- Forms one end of the plinth under an outdoor battery cabinet. One piece must serve both ends, turned by half a turn.
- Envelope: 900 mm front to back, 205 mm high. Sizes below run from its outer face, the middle of its depth and the pad.
- Pad: two M16 anchors, 35 mm in, 350 mm either side of the middle.
- Body, standing on top: two M12 bolts from below, 35 mm in, 265 mm ahead of the middle and 390 mm behind it.
- A fitter tightens anchors and bolts from outside with a wrench.
- Two plinth beams, 205 mm high, meet it 70 mm in, at front and rear.
- Lifting bars up to 30 x 65 mm pass from front to rear, 28 mm in and 102.5 mm up.
- Load: 1,000 kg and 1,200 N of snow, at most 11 kN / 2 = 5.5 kN. Lifting puts 9.8 kN / 4 = 2.5 kN on each bar passage.
- Outdoors, -40 to +55 °C; 400 a year.

The piece has to stand on the pad, carry the body and still let a hand in. A deep pan does all three: its web faces outward, and flanges 70 mm wide turn inward on all four sides. At 400 a year it is laser cut and folded from 3 mm mild steel, which welds readily to the beams, and is powder coated after welding.

- Anchor holes are 18 mm, which gives an M16 anchor 1 mm of play all round.
- The top flange has four 14 mm holes, at 265 and 390 mm either side of the middle. Only two are used at each end, but the symmetrical pattern lets one piece fit left and right.
- Two hand holes of 180 x 110 mm stand 330 mm either side of the middle. Each spans one anchor and the body bolt nearest to it.
- Upright slots of 90 x 32 mm in the front and rear flanges pass the lifting bars.

CAD program (FreeCAD, mm):

```python
"""Plinth side. Its web is on x = 0, its middle at y = 0."""

import FreeCAD as App
import Part
from FreeCAD import Vector

HEAVY = 3
DEPTH = 900
PLINTH_H = 205
PLINTH_FOOT = 70
LIFT_HOLE, LIFT_HOLE_IN = (90, 32), 28
ANCHOR_SPAN, HAND_HOLE, HAND_HOLE_SPAN = 700, (180, 110), 660
RACK_Y = 152
RACK_D = 448
RACK_BOLT_Y = 191
RACK_MID = RACK_Y + RACK_D / 2
BEAM_Y = (RACK_MID - RACK_BOLT_Y, RACK_MID + RACK_BOLT_Y, 840)
X, Y, Z = Vector(1, 0, 0), Vector(0, 1, 0), Vector(0, 0, 1)


def about(size, middle=0):
    return middle - size / 2, middle + size / 2


def holes(points, way, d, depth):
    return [Part.makeCylinder(d / 2, depth, Vector(*p), way) for p in points]


def rounded_block(across, along, bottom, top, r):
    """A block about the z axis. Its lower edges at -x and +x are rounded."""
    block = Part.makeBox(across, along, top - bottom, Vector(-across / 2, -along / 2, bottom))
    edges = [e for e in block.Edges
             if abs(e.CenterOfMass.z - bottom) < 1e-5 and abs(e.CenterOfMass.x) > across / 2 - 1e-5]
    return block.makeFillet(r, edges)


def pan_fold(across, along, t, r, high):
    """One half of a pan: its floor, with the walls at -x and +x."""
    span = along - 2 * (t + r)
    ears = along - 2 * (t + 0.2)
    relief = r + 2 * t
    fold = rounded_block(across, span, 0, high, r + t)
    fold = fold.cut(rounded_block(across - 2 * t, along, t, high + t, r))
    walls = [Part.makeBox(t, ears, high - relief, Vector(x, -ears / 2, relief))
             for x in (-across / 2, across / 2 - t)]
    return fold.multiFuse(walls).removeSplitter()


def pan(length, width, t, high):
    """A folded pan with relieved corners and its outer face on z = 0."""
    fold = pan_fold(length, width, t, t, high)
    other = pan_fold(width, length, t, t, high).rotated(Vector(0, 0, 0), Z, 90)
    return fold.fuse(other).removeSplitter()


def window(y, z, width, height, r):
    """A cutter for a rounded window in the web."""
    block = Part.makeBox(HEAVY, width, height, Vector(0, y - width / 2, z - height / 2))
    return block.makeFillet(r, [e for e in block.Edges if abs(e.CenterOfMass.x - HEAVY / 2) < 1e-5])


def lift_slot():
    """A cutter for the upright slots in both end walls."""
    length, width = LIFT_HOLE
    y = -DEPTH / 2
    left, right = about(width, LIFT_HOLE_IN)
    bottom, top = about(length, PLINTH_H / 2)
    low, high = bottom + width / 2, top - width / 2
    wire = Part.Wire([
        Part.LineSegment(Vector(left, y, low), Vector(left, y, high)).toShape(),
        Part.Arc(Vector(left, y, high), Vector(LIFT_HOLE_IN, y, top), Vector(right, y, high)).toShape(),
        Part.LineSegment(Vector(right, y, high), Vector(right, y, low)).toShape(),
        Part.Arc(Vector(right, y, low), Vector(LIFT_HOLE_IN, y, bottom), Vector(left, y, low)).toShape(),
    ])
    return Part.Face(wire).extrude(Y * DEPTH)


ends = [(LIFT_HOLE_IN, -DEPTH / 2, PLINTH_H / 2 + z) for z in (-62, 62)]
upright = App.Placement(Vector(0, 0, PLINTH_H / 2), App.Rotation(Y, Z, X, "ZXY"))
side = pan(DEPTH, PLINTH_H, HEAVY, PLINTH_FOOT).transformed(upright.toMatrix())

cuts = [lift_slot()]  # for lifting bars
cuts += holes(ends, Y, 6.6, DEPTH)
cuts += [window(y, PLINTH_H / 2, *HAND_HOLE, 20) for y in about(HAND_HOLE_SPAN)]  # a wrench reaches anchors and body bolts
cuts += holes([(PLINTH_FOOT / 2, y, 0) for y in about(ANCHOR_SPAN)], Z, 18, HEAVY)  # M16 anchors
cuts += holes([(PLINTH_FOOT / 2, s * (y - DEPTH / 2), PLINTH_H) for y in BEAM_Y[::2] for s in (-1, 1)], -Z, 14, HEAVY)

result = side.cut(cuts).removeSplitter()
Part.show(result)
```
